Design the top cross-piece of the hanger of a 300 kg slab lifter, 100 a year. It joins two flat straps, 80 mm wide, whose inner faces are 132 mm apart at its top and spread downward at 15° each. Measured from the middle of its top face, a 12 mm thick lifting eye with a 96 mm long foot stands there and pulls up with 4.2 kN. Two 6 mm lugs, 51 mm apart inside, hold a cylinder pin 111 mm in front and 55 mm below, which pushes up with 4.5 kN. The hanger works in water and stone dust.

The cylinder pushes off-centre, so this piece is twisted as well as bent: 4.5 kN x 111 mm is about 500 N m, half to each strap. A closed section suits that, and 40 x 40 x 4 square tube in S355 is sawn from stock without tooling.

The twist gives 250 N m / (2 x 36² x 4 mm³) = 24 MPa. Eye and lugs together bend it by about 246 N m, or 44 MPa. The top has a 24 mm flat between its corner radii, which leaves room for a weld on both sides of the 12 mm eye.

Both ends are sawn at 15° to lie on the straps, so the tube is 132 mm long on top and 153 mm below. The straps close its ends. Two 6 mm holes in the back wall, 25 mm from the straps, therefore let the zinc bath in and out after welding. Left open, they let in water and dust, which stand up to 13 mm deep below them, on steel that plating hardly reaches through such small holes. So once the hanger is plated and rinsed, it is drained with its back down and dried, and both holes are shut with ribbed polyethylene plugs for a 6 mm hole in a 4 mm wall.

The model, in FreeCAD:

```python
"""Bridge. It lies along z, with y up and x to the back; its origin is the tube's middle, 20 below the middle of the top face.

Heights such as BRIDGE_TOP count from the axis of the lifter's beam, 607 below the top face.
"""

import math
import FreeCAD as App
import Part
from FreeCAD import Vector

X = Vector(1, 0, 0)
SIDES = (-1, 1)
BRIDGE_W, BRIDGE_H, BRIDGE_WALL, BRIDGE_R = 40, 40, 4, 8
BRIDGE_TOP, BRIDGE_HALF = 607, 66
BRIDGE_Z = BRIDGE_TOP - BRIDGE_H / 2
STRAP_LEAN = 15
VENT_D, VENT_INSET = 6, 25  # drains for the plating bath, plugged once the tube is dry


def strap_x(z):
    """The straps' inner faces at a height."""
    return BRIDGE_HALF + (BRIDGE_TOP - z) * math.tan(math.radians(STRAP_LEAN))


def rounded_bar(w, h, r, start, end):
    """A bar along z with rounded long edges."""
    bar = Part.makeBox(w, h, end - start, Vector(-w / 2, -h / 2, start))
    return bar.makeFillet(r, [e for e in bar.Edges if e.BoundBox.ZLength > (end - start) / 2])


def tube(w, h, wall, r, start, end):
    """A length of rectangular tube along z."""
    outside = rounded_bar(w, h, r, start, end)
    inside = rounded_bar(w - 2 * wall, h - 2 * wall, r - wall, start, end)
    return outside.cut(inside)


end = strap_x(BRIDGE_Z) + BRIDGE_H
piece = tube(BRIDGE_W, BRIDGE_H, BRIDGE_WALL, BRIDGE_R, -end, end)

for side in SIDES:
    at = Vector(BRIDGE_W / 2, 0, side * (strap_x(BRIDGE_Z) - VENT_INSET))
    piece = piece.cut(Part.makeCylinder(VENT_D / 2, BRIDGE_WALL + 3, at, -X))

# The space between the leaning straps, wider and higher than the tube
low, high = -BRIDGE_H, BRIDGE_H
z_low, z_high = strap_x(BRIDGE_Z + low), strap_x(BRIDGE_Z + high)
corners = [
    Vector(-BRIDGE_W, low, -z_low),
    Vector(-BRIDGE_W, high, -z_high),
    Vector(-BRIDGE_W, high, z_high),
    Vector(-BRIDGE_W, low, z_low),
]
between = Part.Face(Part.makePolygon(corners + corners[:1])).extrude(X * (2 * BRIDGE_W))

result = piece.common(between)
Part.show(result)
```
